- Sets the preload of the two tapered roller bearings in a robot's knee, standing between their inner rings.
- The inner rings are clamped together along a 20.01 mm axle. With both bearings seated, their facing ends are 20 mm apart, give or take machining error; each end face is 27 mm across.
- The preload wanted is 0.02 mm on the measured gap.
- The shin turns round the part, with a 28 mm bore.
- The shin that holds the outer rings is aluminium, and the knee may warm by 40 °C on a long run.
- Sixty a year, each fitted by hand to its own knee.

Preload of 0.02 mm cannot come from stacked tolerances, so this is a plain ring that the fitter faces to length. He measures the gap between the seated inner rings and leaves the spacer 0.02 mm shorter. A ring turned to the nominal 20 mm has no stock for this: at a gap of 20.1 mm it is 0.08 mm too short, and the preload comes to 0.1 mm instead of 0.02 mm. So the blanks are turned 21 mm long. At a gap of 20 mm the fitter takes 1.02 mm off one end, and chamfers that end again after facing.

Temperature decides the material. A steel ring in an aluminium shin would grow 20 x 0.000011 x 40 = 0.009 mm less than its surroundings, nearly half of the preload. Turned 7075 grows with the shin and keeps the axial setting.

The 20.2 mm bore slides freely over the axle. The outside is 25 mm: inside the bearings' 27 mm end faces, and 1.5 mm clear of the turning shin. That leaves a 2.4 mm wall. Both ends have 0.3 mm chamfers, so that no burr stands between the ring and the bearing faces.

CAD program (build123d, mm):

```python
"""Knee spacer. Stands between the cones; it is faced 0.02 shorter than the gap measured between the seated pair, to preload them"""

from build123d import *

CUP_Y = 10
CONE_SHOULDER = 25
FACING_STOCK = 1  # of the blank, over the nominal gap; the faced end is chamfered again


def closed(corners):
    """A face from corners that are one point, or the three points of an arc."""
    edges = []
    for corner, following in zip(corners, corners[1:] + corners[:1]):
        if len(corner) == 3:
            edges.append(Edge.make_three_point_arc(*corner))
        if (corner[-1] - following[0]).length > 1e-6:
            edges.append(Edge.make_line(corner[-1], following[0]))
    return Face(Wire(edges))


def turned(points, place=Location(), mode=Mode.ADD):
    """Revolves a profile of (diameter, z) about the place's Z; a third number chamfers that corner."""
    corners = []
    for k, point in enumerate(points):
        before, p, after = (Vector(q[0] / 2, 0, q[1]) for q in (points[k - 1], point, points[(k + 1) % len(points)]))
        corners += [[p + (q - p).normalized() * point[2]] for q in (before, after)] if len(point) > 2 else [[p]]
    revolve(place * closed(corners), Axis.Z.located(place), mode=mode)


def ring(inside, outside, z0, z1, place=Location(), mode=Mode.ADD, edge=0):
    turned([(d, z, edge) if edge and d else (d, z) for d, z in ((inside, z0), (outside, z0), (outside, z1), (inside, z1))], place, mode)


with BuildPart() as part:
    ring(20.2, CONE_SHOULDER, 0, 2 * CUP_Y + FACING_STOCK, edge=0.3)

result = part.part
```
